- Stiffens the thin spruce top of a baritone ukulele against the rocking of its bridge.
- Three are used, side by side, 38 mm apart at the bridge, the outer two turned 8°. That makes 9,000 a year.
- Datum: the point on the top's inner face under the middle of the bridge.
- Top: 2 mm thick, grain along the brace.
- A plate 1 mm thick and 30 mm wide is already glued across the top, centred on the datum. The brace must pass over it.
- Toward the neck, a cross bar's face is 76.6 mm away. Toward the tail, a block's face is 97.9 mm away.
- Load: the bridge's 2.8 N·m, shared by three, so 0.94 N·m each, permanently.
- Every gram here costs loudness.

Bending stiffness grows with the cube of height, so the brace is narrow and tall: 5 × 6 mm, in spruce with the grain along it. Glued to its 38 mm strip of top, it raises the second moment of area from 25 to about 460 mm⁴. Even if one half took the full 0.94 N·m, stress would be about 940 / 78 = 12 MPa, well inside what spruce carries.

It reaches 76 mm ahead and 96 mm behind, just short of bar and block. Over the last 35 mm the height falls to 2.5 mm, which saves weight and lets the top's edge move.

The notch is 1 mm deep and 32 mm long at full depth. That clears the 30 mm plate even on the turned braces, where the plate measures about 31 mm along the brace. Its rounded ends suit a router, which cuts the whole side profile from a board in one pass.

The model, in CadQuery:

```python
"""Fan brace. Its origin lies under the middle of the bridge."""

import cadquery as cq

VENEER_T = 1  # thickness of the bridge plate
BRACE_W = 5
TIP_L = 7
SCALLOP_L = 35
FAN_AHEAD, FAN_BEHIND = 76, 96  # from the bridge nearly to the waist bar and the tail block
FAN_H, FAN_END_H = 6, 2.5
FAN_NOTCH_R = 2
BRIDGE_PLATE_W = 30


def scalloped(length, height, end):
    """A brace's side view, its glue face on y = 0."""
    return (
        cq.Workplane("XY")
        .moveTo(0, 0)
        .lineTo(length / 2, 0)
        .lineTo(length / 2, end)
        .lineTo(length / 2 - TIP_L, end)
        .tangentArcPoint((length / 2 - SCALLOP_L, height), relative=False)
        .lineTo(0, height)
        .mirrorY()
    )


# notch over the bridge plate
notch = (
    cq.Workplane("XY")
    .center(0, VENEER_T - FAN_NOTCH_R)
    .slot2D(BRIDGE_PLATE_W + 2 + 2 * FAN_NOTCH_R, 2 * FAN_NOTCH_R)
    .extrude(BRACE_W, both=True)
)

fan = (
    scalloped(FAN_AHEAD + FAN_BEHIND, FAN_H, FAN_END_H)
    .extrude(BRACE_W / 2, both=True)
    .translate(((FAN_AHEAD - FAN_BEHIND) / 2, 0, 0))
    .cut(notch)
)

result = fan
```
